This is the fixed bed of a 760 mm long screw-driven slide on a welding table; 200 are needed yearly. Datum is the table face, on the slide's centreline. Two 20 mm wide guide rails, 700 mm long, lie 104 mm apart with undersides at 16 mm, held by M5 screws every 60 mm. A screw bearing block stands at 14 mm height, 64 mm from the drive end. The carriage fills the middle out to 77 mm each side, and its wings pass above 67.5 mm. Sensors mount on a side face 85 mm out. A cap on the drive end carries the motor and one on the other end the screw's far bearing; each takes four M3 screws, 71 mm out at 7 mm height and 81.5 mm out at 54 mm, and two 5 mm pins, 52 mm out at 8 mm. The table offers M6 threads 22 mm each side of centre, and two 5 mm pins 450 mm apart, both 22 mm off centre on the sensors' side. A crash puts 420 N m about the travel axis into the rails, through a carriage 164 mm long.

The shape is a long constant channel, so I extrude it in 6063 and mill only what needs accuracy. The floor is 14 mm thick and the walls 7 mm, rising to 66 mm, 1.5 mm under the wings.

The crash puts 420 / 0.104 = 4.0 kN on each rail. The foot screws are 30 mm inboard, so a 164 mm length of floor sees about 4000 x 30 / 5360 = 22 MPa.

Each rail seat stands 2 mm above the floor and is milled with a 2.5 mm high shoulder, against which the rail is pushed to run straight. Seats, ends and floor holes are cut in one clamping.

One pin enters a round 5.02 mm hole. The other, 450 mm away, enters a slot 7 mm long, so it stops rotation without fighting the pin spacing.

The model, in CadQuery:

```python
"""Wide base."""

import cadquery as cq

PITCH = {3: 0.5}
TAP_DRILL = {3: 2.5}
CLEARANCE = {6: 6.6}
COUNTERBORE = {6: 11}
DOWEL_L = 12
DOWEL_OUT = 5
DOWEL_PRESS, DOWEL_SLIP, DOWEL_DRILL = 4.98, 5.02, 4.9  # the two reamers and their drill
DOWEL_SLOT_L = 7  # a slot of the slip hole's width, for the far one of two pins that stand wide apart

RAIL_W, RAIL_THREAD = 20, 5
W, LENGTH, FLOOR, WALL_H = 170, 760, 14, 66
GAUGE = 52  # from the middle to each rail
CARRIAGE = 164
FEET = (50, 200, 350, 500, 650)
DOWELS = (125, 575)  # they locate the base on what carries it
BUFFER = 10
GROOVES = (26, 46)  # along the outside of the walls
STAGE_WALL = 7
SEAT = 2
RAIL_PITCH, RAIL_END, RAIL_START, FOOT_Y, FOOT_SINK = 60, 20, 2, 22, 3.5
DATUM = (3, 2.5)  # the shoulder that each rail is pushed against: wide, high
DRIVE_END = 64
OVERRUN, FLAG_W = 6, 10  # a limit switches this far before its buffer, which gives 5 more; stopping from 120 mm/s takes 4
FIXED_W = 16
LIP = 4
SUPPORT_Y = 25


def both(size, about=0):
    return (about - size, about + size)


def grid(xs, ys):
    return [(x, y) for x in xs for y in ys]


seat_z = FLOOR + SEAT
support_x = LENGTH - DRIVE_END
rail_length = support_x // RAIL_PITCH * RAIL_PITCH + 2 * RAIL_END


def base_section():
    """The corners of a section that is symmetric about x = 0, from those of its right half."""
    edge, wall = W / 2, W / 2 - STAGE_WALL
    inner, datum, top = GAUGE - RAIL_W / 2 - 1.5, GAUGE + RAIL_W / 2, seat_z + DATUM[1]
    grooves = [point for z in GROOVES for point in ((edge, z - 1), (edge - 0.8, z), (edge, z + 1))]
    half = [
        (edge, 0), *grooves, (edge, WALL_H), (wall, WALL_H), (wall, FLOOR),
        (datum + DATUM[0], FLOOR), (datum + DATUM[0], top), (datum, top),
        (datum, seat_z), (inner, seat_z), (inner, FLOOR),
    ]
    return half + [(-y, z) for y, z in reversed(half)]


def rounded(edge):
    """The corners at the top of the walls and at their inner foot."""
    c = edge.Center()
    return c.z > WALL_H - 0.1 or abs(abs(c.y) - (W / 2 - STAGE_WALL)) < 0.1


def make_wide_base():
    base = cq.Workplane("YZ").polyline(base_section()).close().extrude(LENGTH)
    base = base.edges("|X").filter(rounded).fillet(1)

    # rail screws
    seats = cq.Workplane("XY", origin=(0, 0, seat_z))
    rail_xs = range(RAIL_START + RAIL_END, rail_length, RAIL_PITCH)
    base = base.copyWorkplane(seats).pushPoints(grid(rail_xs, both(GAUGE))).hole(RAIL_THREAD, seat_z)

    # feet, screws and dowels of the support
    floor = cq.Workplane("XY", origin=(0, 0, FLOOR))
    base = (
        base.copyWorkplane(floor)
        .pushPoints(grid(FEET, both(FOOT_Y)))
        .cboreHole(CLEARANCE[6], COUNTERBORE[6], FOOT_SINK, FLOOR)
    )
    support_holes = grid([support_x + (LIP + FIXED_W) / 2], both(SUPPORT_Y))
    base = base.copyWorkplane(floor).pushPoints(support_holes).hole(5, FLOOR)
    support_dowels = grid([support_x + 7], both(14))
    base = base.copyWorkplane(floor).pushPoints(support_dowels).hole(DOWEL_PRESS, FLOOR)

    # The near pin places the base; the far one, in this slot, only keeps it from turning.
    base = base.copyWorkplane(floor).pushPoints([(DOWELS[0], FOOT_Y)]).hole(DOWEL_SLIP, FLOOR)
    dowel_slot = (
        cq.Workplane("XY", origin=(DOWELS[-1], FOOT_Y, 0))
        .slot2D(DOWEL_SLOT_L, DOWEL_SLIP)
        .extrude(FLOOR)
    )
    base = base.cut(dowel_slot)

    # threads and dowels in both ends
    base_ports = grid(both(W / 2 - 14), [FLOOR / 2]) + grid(both((W - STAGE_WALL) / 2), [WALL_H - 12])
    cap_dowels = grid(both(GAUGE), [seat_z / 2])
    dowel_depth = DOWEL_L - DOWEL_OUT + 1
    left = cq.Workplane(cq.Plane(origin=(0, 0, 0), xDir=(0, -1, 0), normal=(-1, 0, 0)))
    right = cq.Workplane("YZ", origin=(LENGTH, 0, 0))
    for end in (left, right):
        # Blind threads, drilled three pitches deeper.
        base = (
            base.copyWorkplane(end)
            .pushPoints(base_ports)
            .cboreHole(TAP_DRILL[3], 3, 9, 9 + 3 * PITCH[3])
        )
        base = (
            base.copyWorkplane(end)
            .pushPoints(cap_dowels)
            .cboreHole(DOWEL_DRILL, DOWEL_PRESS, dowel_depth, dowel_depth + 1)
        )

    # Low limit, home and high limit; each switches at the edge of the flag.
    low, high = BUFFER + CARRIAGE / 2, support_x - BUFFER - CARRIAGE / 2
    inward = OVERRUN - FLAG_W / 2
    sensors = (low + inward, low + inward + 32, high - inward)
    side = cq.Workplane("ZX", origin=(0, W / 2, WALL_H - 30))
    sensor_holes = [(0, x) for sensor in sensors for x in both(8, sensor)]
    return base.copyWorkplane(side).pushPoints(sensor_holes).hole(3, STAGE_WALL)


result = make_wide_base()
```
